This hub carries a driven wheel and its brake disc. Measure outward from the outer face of the wheel bearing.

The shaft is 25 mm, with an 8 x 7 x 28 key centred at 14.5 that stands 3 mm proud. Its full seat ends at 30.5, and an M20 x 1.5 thread starts at 34.5; a nut and a 3 mm washer clamp the hub against the bearing's inner ring. A lip seal for a 35 mm shaft runs between 4 and 11. The fixed housing round it ends at 12. The disc's mounting face is at 24; it is 3 mm thick there, and its hat leaves 102 mm inside. The wheel, 12 mm thick, lies on the disc. Both have 44 mm bores and five M8 screws on an 80 mm circle. Peak drive torque is 120 N m and peak wheel load 5.2 kN. We need 120 a year.

One turned piece does four jobs: seal track, flange, spigot and key seat. C45 suits a loaded key, and a running seal once its track is hard-chromed; zinc plating protects it, except where the seal's lip would wear it through. Rust there would ruin the lip, and bare C45 would rust too, so the seal track, from 4 to 11, has 0.03 mm of hard chrome in place of the zinc, ground to 38 mm without spiral marks, to Ra 0.2 to 0.8 µm, and greased when fitted.

The 38 mm neck runs from the bearing to 14, which leaves 2 mm to the fixed housing. The flange follows, 10 mm thick, so the disc sits at 24. At 100 mm across it clears the disc's hat by 1 mm all round, and its M8 threads are 10 mm long, 1.25 diameters. A 43.9 mm spigot centres the disc and then 5 mm of the wheel before it tapers. It ends at 33, beyond the shaft's seat, so the nut clamps the hub and not the shaft's shoulder.

The bore is 25.02 mm with a keyway broached right through. At 120 N m the key pushes with 9.6 kN on 20 x 3 mm, 160 MPa, which C45 bears. The keyway's corners reach 16.3 mm from the axis. In a 35 mm neck they would leave only 1.2 mm under the seal, and just break through a lead-in that starts at 32.5 mm across. That slit would also let water that creeps in under the nut get behind the seal. So the neck is 38 mm, and its lead-in runs from 33.5 mm across at the bearing to 38 mm at 4. That leaves 2.7 mm under the seal and closes the slit with 0.45 mm at the bearing, still the weakest place in the part. The 35 mm seal doesn't suit this neck, so its designer is asked for a 38 x 52 x 7 one, which fits the same housing.

The part in FreeCAD (millimetres):

```python
"""Hub. z points outward along the shaft; the wheel bearing's outer face lies at z = HUB_Z = 68."""

import math

import FreeCAD as App
import Part
from FreeCAD import Vector

BEARING_Z, BEARING_W, SPACER_L = 8, 15, 30
HUB_Z = BEARING_Z + 2 * BEARING_W + SPACER_L
KEY_W = 8
KEY_TOP = 15.8
HUB_NECK = [(33.5, HUB_Z), (38, HUB_Z + 4), (38, 82), (99, 82), (100, 82.5)]  # seal track from HUB_Z + 4 to + 11: hard chrome, ground to 38
HUB_NOSE = [(42.5, 101), (43.9, 100), (43.9, 92), (100, 92)]
SPOKES = 5
WHEEL_PCD = 80


def block(x0, x1, y0, y1, z0, z1):
    return Part.makeBox(abs(x1 - x0), abs(y1 - y0), abs(z1 - z0), Vector(min(x0, x1), min(y0, y1), min(z0, z1)))


def turned(*profile):
    """A body of revolution about z from (diameter, z) corners."""
    points = [Vector(d / 2, 0, z) for d, z in profile]
    face = Part.Face(Part.makePolygon(points + points[:1]))
    return face.revolve(Vector(0, 0, 0), Vector(0, 0, 1), 360)


top = HUB_NOSE[0][1]
hub = turned(*HUB_NECK, *HUB_NOSE[::-1], (25.02, top), (25.02, HUB_Z + 0.5), (26, HUB_Z))
hub = hub.cut(block(0, KEY_TOP, -KEY_W / 2, KEY_W / 2, HUB_Z, top))
for i in range(SPOKES):
    a = 2 * math.pi * i / SPOKES
    hub = hub.cut(Part.makeCylinder(4, top, Vector(WHEEL_PCD / 2 * math.cos(a), WHEEL_PCD / 2 * math.sin(a), 0)))

result = hub
Part.show(result)
```
